Soft feet for the skids of a spraying drone that lands on tracks, stubble and pickup beds.

- Goes on the end of a round aluminium skid, 20 mm across. From the skid's end to the nearest clamp there are 200 mm.
- A plug with a 33 mm rim closes the skid's end afterwards.
- Standing, each foot carries about 69 N; in a hard landing on one side, 412 N.
- Must not creep along the skid or turn.
- Replaced by the user, without tools or glue.
- Mud, water, farm chemicals.
- 4,000 a year.

Nearly the whole free length is used: 198 of 200 mm. Spread over that length and the tube's width of 20 mm, the hard landing presses the foam with 412 / (20 x 198) = 0.10 MPa, and standing with under 0.02 MPa. A short foot would be squeezed flat sooner.

The bore is 19 mm on a 20 mm tube. The foam stretches as it is pushed on and grips by itself, so a worn one can be pulled off by hand. The clamp at one end and the plug's rim at the other keep it from creeping.

The outside is 36 mm, which puts about 8 mm of foam under the tube. It also stands 1.5 mm proud of the plug's rim, so the foam meets the ground first.

Extruded foam tube comes in this form; sawing it to length is the only step.

CAD program (CadQuery, mm):

```python
"""Cushion."""

import cadquery as cq

CUSHION_D, CUSHION_BORE, CUSHION_L = 36, 19, 198

result = (
    cq.Workplane("XY")
    .circle(CUSHION_D / 2)
    .circle(CUSHION_BORE / 2)
    .extrude(CUSHION_L)
)
```
